- Function: a sliding catch that holds a drone's folding arm at either end of its swing.
- Datum: the catch's tip at rest, 2.6 mm from the fold axis; x points away from the axis.
- It bears on a greased ABS post, 6.4 mm across, with two shallow V notches of 156°, their bottoms 2.45 mm from the axis and their lips rounded.
- It slides in a trough 3.4 mm wide, open from below, with 3.2 mm of height for it. A side pocket from x 4.4 to 7.6 widens this to 4.4 mm.
- A coil spring pushes it: 1.8 mm inside, 3 mm outside, from x 11 to x 23.5, 24 N at rest and about 28 N on the post's rim.
- Before the post is fitted, it must stay in the trough, yet be free to run 0.6 mm past rest.
- An assembler must be able to draw it back with a pin.
- 240,000 a year.

It slides under 24 to 28 N against ABS, so I choose acetal, which has low friction and wears well. At 240,000 a year it is injection moulded.

The body is 3.2 mm wide, 3 mm high and 11 mm long, with 0.1 mm a side in the trough. Its nose is a full 1.6 mm radius, so it slides over the notch lips without an edge to catch. Ears 0.5 mm proud, from 5.0 to 6.5 mm behind the tip, meet the pocket's end after 0.6 mm of forward travel. In use the nose therefore bears first, even after wear.

A slot of 4 x 1.2 mm takes the fitting pin. The 1 mm strips beside it carry 28 N / (2 x 1 x 3 mm²) = 4.7 MPa. Behind, a spigot of 1.6 mm runs 8 mm into the spring and keeps it from buckling.

The part in FreeCAD (millimetres):

```python
"""Detent plunger."""

import FreeCAD as App
import Part
from FreeCAD import Vector

DETENT = (11, 3.2, 3)
DETENT_EAR = (5, 1.5, 0.5)
DETENT_SPIGOT = (1.6, 8)
DETENT_EYE = (7.5, 4, 1.2)
width = DETENT[1]
across_nose = DETENT[1]
along_nose = DETENT[2]

length, (ear_x, ear_l, ear_out) = DETENT[0], DETENT_EAR

r = across_nose / 2
z = -along_nose / 2
nose = Part.Wire([
    Part.Arc(Vector(r, r, z), Vector(0, 0, z), Vector(r, -r, z)).toShape(),
    Part.LineSegment(Vector(r, -r, z), Vector(length, -r, z)).toShape(),
    Part.LineSegment(Vector(length, -r, z), Vector(length, r, z)).toShape(),
    Part.LineSegment(Vector(length, r, z), Vector(r, r, z)).toShape(),
])
plunger = Part.Face(nose).extrude(Vector(0, 0, along_nose))

ear_width = width + 2 * ear_out
ears = Part.makeBox(ear_l, ear_width, DETENT[2],
                    Vector(ear_x, -ear_width / 2, -DETENT[2] / 2))
plunger = plunger.fuse(ears).removeSplitter()

eye_x, eye_l, eye_w = DETENT_EYE
r = eye_w / 2
x1 = eye_x - eye_l / 2 + r
x2 = eye_x + eye_l / 2 - r
z = -DETENT[2]
eye = Part.Wire([
    Part.LineSegment(Vector(x1, -r, z), Vector(x2, -r, z)).toShape(),
    Part.Arc(Vector(x2, -r, z), Vector(x2 + r, 0, z), Vector(x2, r, z)).toShape(),
    Part.LineSegment(Vector(x2, r, z), Vector(x1, r, z)).toShape(),
    Part.Arc(Vector(x1, r, z), Vector(x1 - r, 0, z), Vector(x1, -r, z)).toShape(),
])
plunger = plunger.cut(Part.Face(eye).extrude(Vector(0, 0, 2 * DETENT[2])))

spigot = Part.makeCylinder(DETENT_SPIGOT[0] / 2, DETENT_SPIGOT[1],
                           Vector(length, 0, 0), Vector(1, 0, 0))
tip = [e for e in spigot.Edges
       if abs(e.CenterOfMass.x - (length + DETENT_SPIGOT[1])) < 0.01]
spigot = spigot.makeChamfer(0.2, tip)
plunger = plunger.fuse(spigot).removeSplitter()

result = plunger
Part.show(result)
```
